An operator fills a drone's 6 litre spray tank from a can. The tank is an HDPE moulding with a plain round hole on top; this part gives that hole its threaded opening.

Heights are from the tank's top face.

- Hole in the tank: 74 mm across, through a 2.4 mm wall.
- Cap: M90 x 4 internal thread, engaging from 1 to 12 mm up.
- Cap seal: a flat sponge ring, 74 mm inside and 90 mm outside. It needs a flat face at 16 mm.
- Clear way for pouring: at least 60 mm.
- The joint to the tank must be permanent and tight against farm chemicals.
- 400 a year, with no money for a threaded mould.

HDPE is the obvious material, because it can be welded to the tank without glue or gasket. I turn the ring from thick-walled tube in two chuckings, which gives a true M90 x 4 thread and a flat sealing face without a mould.

A spigot 73.9 mm across drops into the hole and ends flush with the inside of the 2.4 mm wall. Its tip is chamfered to find the hole. The shoulder above it rests on the tank, and the ring is spin-welded there.

The bore is 70 mm at the tank and opens to 76 mm from 6 mm up, which makes a shallow funnel for the can. At the top a 2.5 mm chamfer leads the cap onto the thread. Between chamfer and bore a flat 4.5 mm wide remains at 16 mm for the seal.

CAD program (build123d, mm):

```python
"""Filler neck. Spin-welded into the tank's mouth."""

from build123d import *

TANK_WALL = 2.4
NECK_R = 45
NECK_SEAT = 242
NECK_MOUTH = 37
NECK_TOP = 258
NECK_BORE = (35, 38)
NECK_LEAD = 2.5
NECK_HIGH = NECK_TOP - NECK_SEAT
NECK_OUTSIDE = [(NECK_R - NECK_LEAD, NECK_HIGH), (NECK_R, NECK_HIGH - NECK_LEAD), (NECK_R, 0), (NECK_MOUTH - 0.05, 0), (NECK_MOUTH - 0.05, 0.5 - TANK_WALL), (NECK_MOUTH - 0.55, -TANK_WALL)]
NECK_INSIDE = [(NECK_BORE[1], NECK_HIGH), (NECK_BORE[1], 6), (NECK_BORE[0], 2), (NECK_BORE[0], -TANK_WALL)]
points = NECK_OUTSIDE + NECK_INSIDE[::-1]

with BuildPart() as solid:
    with BuildSketch(Plane.XZ):
        Polygon(*points, align=None)
    revolve(axis=Axis.Z)

result = solid.part
```
